- Job: brace the lower rail of an underwater vehicle's side plate to its lifting point.
- Each end screws into a fixed post with an M8 x 1 right-hand socket. The two sockets face each other on one line.
- Measured along that line, the posts' centres are 188.4 mm apart. Each socket's mouth lies 6.9 mm before its post's centre, and full thread runs to 3 mm past it.
- The posts are turned to their angle in a jig, then bolted down.
- Load: up to 188 N of a 540 N lift. The strut climbs 115 mm over its 188.4 mm, so it carries about 310 N, in tension or compression. The posts stand on plastic and can tilt, which adds up to 5 N m of bending at each end.
- Sea water to 300 m, with knocks from handling.
- 400 a year.

The sockets settle most of this piece, so the simplest answer is a plain 8 mm drawn bar of 6061-T6, faced, chamfered and threaded M8 x 1 for 10 mm at each end. Using the thread's own diameter for the whole rod means no turning down to size between the ends. It also leaves no shoulder, so each post can stop at the angle that its bolt needs.

The length is 191 mm. That puts each end 1.3 mm past its post's centre, with 8.2 mm of thread engaged and 1.7 mm of socket to spare.

In the thread's core, 310 N on 36 mm² is 9 MPa. Bending matters more: 5 N m on 30 mm³ is about 165 MPa, still below yield. As a pin-ended column the rod buckles near 3.7 kN.

Both threads are right-handed. Once the posts are bolted, the strut can't unscrew from one without driving into the other. Chamfers of 0.8 mm start the threads. A groove 0.35 mm deep runs round the rod 17.5 mm from its foot. Anodising protects it in the sea.

CAD program (CadQuery, mm):

```python
"""Strut. Both threads are right-handed, so that it can't leave its fixed posts. These are turned to their angle in a jig, and set with thread lock."""

import cadquery as cq

STRUT_Z = 83
DECK_Z, DECK_T = 227, 16
DECK_UNDER = DECK_Z - DECK_T / 2
POST_H = 21
STRUT_D = 8
STRUT_SEAM = 17.5
STRUT_PAST = 1.5
STRUT_RISE, STRUT_RUN = DECK_UNDER - POST_H - STRUT_Z, 95
STRUT_WAY = cq.Vector(STRUT_RUN, STRUT_RISE, STRUT_RISE)
STRUT_L = round(STRUT_WAY.Length + 2 * STRUT_PAST)


def turned(profile):
    """Revolves an (r, z) profile about z."""
    return cq.Workplane("XZ").polyline(profile).close().revolve(360, (0, 0, 0), (0, 1, 0))


def groove(r, floor, z, width):
    """The corners of a groove in a profile that runs toward +z."""
    return [(r, z - width / 2), (floor, z - width / 2), (floor, z + width / 2), (r, z + width / 2)]


r = STRUT_D / 2
strut = turned([(0, 0), (r - 0.8, 0), (r, 0.8), *groove(r, r - 0.35, STRUT_SEAM, 0.8), (r, STRUT_L - 0.8), (r - 0.8, STRUT_L), (0, STRUT_L)])

result = strut
```
